A removable wing is drawn against a drone's body by an M5 threaded rod. The rod passes through two upright plywood plates, which its nut would pull together. This piece keeps them apart.

- Datum: the rod's axis, square to both plates. Their facing surfaces are 144 mm apart.
- The inner plate has a 5.5 mm hole on the axis, the outer one a 12 mm hole.
- A nut on the rod, 9.2 mm across its corners, sits in the outer plate's hole and reaches 1.7 mm past it into the gap. It must stay free.
- A second nut, a lock nut on a 15 mm washer, bears on the inner plate's far face. It is tightened to 1 N·m above its running torque, which squeezes the plates with about 1,000 N.
- Petrol vapour and damp are possible.
- Two to an aircraft, 120 a year.

The job is pure compression along a rod, so a plain length of tube does it. Stock 6061 tube, 16 × 2 mm, is sawn square to 144 mm and bonded between the plates.

The 12 mm bore matches the outer plate's hole and leaves 1.4 mm round the nut's corners. The tube's section is π/4 × (16² − 12²) = 88 mm². Under 1,000 N the metal sees 11 MPa, which is little.

The plywood sees the same 11 MPa on its face, about as much as birch ply bears there. The wood therefore limits the joint, and the lock nut's torque must be kept to.

The model, in build123d:

```python
"""Stud tube. Stands round the wing's stud between longeron and root plate, and bears the lock nut's squeeze."""

from build123d import *

ROOT_X = 250  # where the wings plug on
PLY = 4
LONGERON_X = 100
STUD_TUBE, STUD_TUBE_ENDS = (16, 2), (LONGERON_X + PLY / 2, ROOT_X - PLY)  # diameter and wall


def tube(d, wall, length, plane=Plane.YZ):
    """A sawn tube, centred on the plane and square to it."""
    with BuildPart() as piece:
        with BuildSketch(plane):
            Circle(d / 2)
            if wall:
                Circle(d / 2 - wall, mode=Mode.SUBTRACT)
        extrude(amount=length / 2, both=True)
    return piece.part


result = tube(*STUD_TUBE, STUD_TUBE_ENDS[1] - STUD_TUBE_ENDS[0])
```
